The body carries a microscope's tube and turret up and down the focus guide. Datum: the pinion's axis (along y), x away from the arm, z up.

- **Guide:** 60 degree dovetail rail, 13.5 mm wide at x = 8.4, crests at x = 9; greased.
- **Leaf spring:** 9 mm wide, 20 N, needs room back to x = 12.9.
- **Rack:** 5 mm wide, back at x = 9.3, hooked at the top and held by a 2.2 mm screw at z = -8.3; 113 N along z.
- **Tube:** vertical axis at x = 25, 16 mm bore, 18 x 0.75 mm male thread entering 5.5 mm from z = 25.
- **Turret:** 42 mm across, its face centred at x = 35.5, z = -14.8 and leaning 17 degrees, front edge up. It turns on a stud with an M3 thread. A 3 mm ball on a 2.8 mm coil presses on it 16 mm out, 20 degrees off the rear, from a pocket 7 mm deep.

Keep stray light out of the tube. We build 50,000 a year.

Slide, tube seat and turret seat must keep their places to each other, so they are one piece. It is moulded in black ABS, which also swallows stray light.

The back is a channel round the rail, 32.5 mm long, with 0.03 mm for grease on each flank. Draft on the flanks would make the fit vary along the stroke. The body therefore lies 1.2 degrees askew in its mould, so the dovetail draws without a taper. A pocket in the channel's floor takes the leaf spring, with a boss for the rack's screw and a window for its hook.

From the 20.5 mm neck the outside flares to the turret's tilted face and is hollow beneath. A floor with a 5 mm hole stops light that would glance off the tube's wall.

The neck is tapped after moulding, and the turret's two holes are drilled at their angle. One takes a brass M3 insert. The other, 3.05 mm wide, guides the ball closely and leaves the coil free.

CAD program (CadQuery, mm):

```python
"""Body."""

import cadquery as cq
from math import radians, tan

WALL = 2
PLAY = 0.2
DRAFT = 0.6
FILM = 0.03
INSERT_D = 4
INSERT_L = 6
INSERT_BOSS = 7.4
PILOT = {2.2: 1.7, 2.5: 2, 3: 2.4}  # holes for screws that form their own thread in plastic
FRONT = 11
AXIS_X = 41
GUIDE_D = 10
GUIDE_W = 18
RAIL_W = 13.5
SLOT_W = 5.4
SLIDE_X, SLIDE_Z = 14, (-11, 21.5)
FLANK, FLANK_X = 30, 8.4  # 60 degree dovetail: the flanks' lean and their outer end
SKEW = 2 * DRAFT  # the body lies askew in its mould, so that its dovetail draws without a taper
SEAT_X = 9.3
POCKET_X = 12.9
POCKET_W = 9.6
RACK_SCREW_Z = -8.3
HOOK_X = 11.2
HOOK_T = 1.2
RACK_W = SLOT_W - 2 * PLAY
TUBE_X = AXIS_X - FRONT - GUIDE_D / 2
NECK_D = 20.5
NECK_Z = 25
FLARE = [(0, 16, 20.5, 0), (0.1, 9.5, 20.8, 6), (0.9, 1.5, 23, 14), (2.9, -6.8, 27.5, 19), (6.3, -12.2, 34, 18.5)]  # offset, height, diameter, lean
FLARE_INSIDE = [(6.4, -12.9, 28.3, 18), (3.7, -7.2, 22.6, 19), (2.6, -3.2, 19.8, 17)]
GLARE_D, GLARE_Z = 5, -3  # a stop in the black body keeps stray light off the tube's wall
TUBE_BORE = 16
TUBE_THREAD = 18
TUBE_PITCH = 0.75
NECK_TAP = 7
NECK_DRILL = 8.5
NOSE_ANGLE = 17
NOSE_R = 11
NOSE_Z = -18
TURRET_D = 42
BALL_D = 3
BALL_R = 16
BALL_ANGLE = 160
DETENT_BORE = 3.05
DETENT_DEPTH = 7


def pos(x, y, z):
    return cq.Location((x, y, z))


def lean_by(angle):
    """A turn about y."""
    return cq.Location((0, 0, 0), (0, 1, 0), -angle)


def spin(angle):
    """A turn about z."""
    return cq.Location((0, 0, 0), (0, 0, 1), angle)


NOSE = pos(TUBE_X, 0, NOSE_Z) * lean_by(NOSE_ANGLE) * pos(NOSE_R, 0, 0)
DETENT = spin(BALL_ANGLE) * pos(BALL_R, 0, 0)


def slope(length, angle=DRAFT):
    return length * tan(radians(angle))


def along_x(x, y=0, z=0):
    return cq.Location(cq.Plane((x, y, z), (0, 1, 0), (1, 0, 0)))


def along_y(y, x=0, z=0, way=1):
    return cq.Location(cq.Plane((x, y, z), (1, 0, 0), (0, way, 0)))


def post(place, d, h, taper=0):
    """A round boss or hole that narrows by its draft; a negative height points down."""
    foot, way = cq.Vector(0, 0, 0), cq.Vector(0, 0, 1 if h > 0 else -1)
    if taper:
        shape = cq.Solid.makeCone(d / 2, d / 2 - slope(abs(h), taper), abs(h), foot, way)
    else:
        shape = cq.Solid.makeCylinder(d / 2, abs(h), foot, way)
    return cq.Workplane(obj=shape.moved(place))


def pad(place, a, b, h, taper):
    """The same for a rectangle."""
    return cq.Workplane(cq.Plane(place)).rect(a, b).extrude(h, taper=taper)


def block(x, y, z):
    """A box between two x and two z; y is a width about the middle."""
    return cq.Workplane(origin=(sum(x) / 2, 0, sum(z) / 2)).box(x[1] - x[0], y, z[1] - z[0])


def ring(place, d):
    return cq.Wire.makeCircle(d / 2, cq.Vector(0, 0, 0), cq.Vector(0, 0, 1)).moved(place)


def flank(x):
    """Half the dovetail's width at x."""
    return RAIL_W / 2 - slope(FLANK_X - x, FLANK)


def nose_boss(mouth, d, depth):
    """A boss round a hole that is drilled at the turret's angle; the boss stands along the core's way out."""
    shift = slope(depth, NOSE_ANGLE - SKEW)
    place = cq.Location(mouth.toTuple()[0]) * lean_by(SKEW) * pos(-shift / 2, 0, -3)
    height = 25
    grow = 2 * slope(height)
    return (
        cq.Workplane(cq.Plane(place))
        .slot2D(d + shift, d)
        .workplane(offset=height)
        .slot2D(d + shift + grow, d + grow)
        .loft(ruled=True)
    )


def flare_room():
    """The hollow under the flare, with bosses for the turret's insert and its detent."""
    rings = [ring(NOSE * pos(-1.3, 0, 0), TURRET_D - 2 * 3.8)]
    for x, z, d, lean in FLARE_INSIDE:
        rings.append(ring(pos(TUBE_X + x, 0, z) * lean_by(lean), d))
    return (
        cq.Workplane(obj=cq.Solid.makeLoft(rings, True))
        .cut(post(pos(TUBE_X, 0, GLARE_Z - 1.5), TUBE_BORE + 1.2, 10, -SKEW - DRAFT))
        .cut(nose_boss(NOSE, INSERT_BOSS, INSERT_L))
        .cut(nose_boss(NOSE * DETENT, BALL_D + 2.4, DETENT_DEPTH))
        .union(post(cq.Location(NOSE.toTuple()[0]) * lean_by(SKEW) * pos(-0.85, 0, -1), 2.1, 14, DRAFT))
    )


def dovetail():
    """The two undercut corners of the slide's channel; only their flanks bear, and the rest has draft."""
    (low, top), face, sections = SLIDE_Z, GUIDE_D / 2, []
    for z in (top + 1, low - 1):
        edge, floor = FLANK_X + 0.3 + slope(top - z) / slope(1, FLANK), SEAT_X + PLAY + slope(top - z, SKEW + DRAFT)
        corners = [(face, POCKET_W / 2 - 0.3), (face, flank(face) + FILM), (edge, flank(edge) + FILM), (floor, flank(edge) + FILM), (floor, POCKET_W / 2 - 0.3)]
        sections.append(cq.Wire.makePolygon([cq.Vector(x, y, z) for x, y in corners], close=True))
    return cq.Workplane(obj=cq.Solid.makeLoft(sections, True)).mirror("XZ", union=True)


def body_channel():
    """The middle of the slide's channel, and in its floor a pocket for the spring, with the rack's screw boss."""
    (low, top), boss, taper = SLIDE_Z, along_x(SEAT_X, z=RACK_SCREW_Z), SKEW + DRAFT
    return (
        pad(along_x(SEAT_X, z=(low + top) / 2), POCKET_W, top - low - 2 * WALL, POCKET_X - SEAT_X, taper)
        .cut(post(boss, 4.6, 4, -taper))
        .union(post(boss, PILOT[2.2] + 0.15, 5.5, taper))
        .union(block((GUIDE_D / 2, SEAT_X), POCKET_W, SLIDE_Z))
    )


def body_bores():
    """The light's way through the body, and the window for the rack's hook."""
    return (
        post(pos(TUBE_X, 0, NECK_Z), TUBE_BORE + 0.2, GLARE_Z - NECK_Z, SKEW + DRAFT)
        .union(post(pos(TUBE_X, 0, GLARE_Z - WALL), GLARE_D - 0.4, WALL + 1, -20))
        .union(post(pos(TUBE_X - 3.5, 4.9, GLARE_Z + 0.5) * lean_by(SKEW), 2.2, -7.5, DRAFT))  # cores out the detent's boss
        .union(block((HOOK_X - PLAY / 2, HOOK_X + HOOK_T + PLAY), RACK_W + PLAY, (SLIDE_Z[1] - WALL - 0.1, NECK_Z)))
    )


def body_moulding():
    (low, top), face = SLIDE_Z, GUIDE_D / 2 + PLAY
    rings = []
    for x, z, d, lean in [(0, NECK_Z, NECK_D, 0), *FLARE]:
        rings.append(ring(pos(TUBE_X + x, 0, z) * lean_by(lean) * spin(180), d))
    rings.append(ring(NOSE * pos(0, 0, 1.2) * spin(180), TURRET_D - 1))
    body = cq.Workplane(obj=cq.Solid.makeLoft(rings))
    body = body.union(post(NOSE * spin(180), TURRET_D - 1, 1.2))
    for way in (-1, 1):  # the slide, and the web that ties it to the neck
        body = (
            body.union(pad(along_y(0, SLIDE_X / 2, (low + top) / 2, way), SLIDE_X, top - low, GUIDE_W / 2, 1))
            .union(pad(along_y(0, SLIDE_X, (low + top) / 2, way), 8, top - low, 4.5, 1))
            .cut(post(along_y(way * GUIDE_W / 2, 9.5, top - 3.5, way), 4.4, -0.15))  # ejector mark
        )
    body = body.cut(block((-1, face), 2 * GUIDE_W, (low - 1, top + 1)))
    for hollow in (body_channel(), dovetail(), flare_room(), body_bores()):
        body = body.cut(hollow)
    return body


result = (
    body_moulding()
    .cut(post(pos(TUBE_X, 0, NECK_Z), TUBE_THREAD - TUBE_PITCH, -NECK_DRILL))
    .cut(post(pos(TUBE_X, 0, NECK_Z - NECK_DRILL), TUBE_THREAD - TUBE_PITCH, -1, 59))
    .cut(post(pos(TUBE_X, 0, NECK_Z), TUBE_THREAD, -NECK_TAP))
    .cut(post(NOSE, INSERT_D, INSERT_L + 1))
    .cut(post(NOSE * pos(0, 0, INSERT_L + 1), INSERT_D, 1.1, 59))
    .cut(post(NOSE * DETENT, DETENT_BORE, DETENT_DEPTH))
)
```
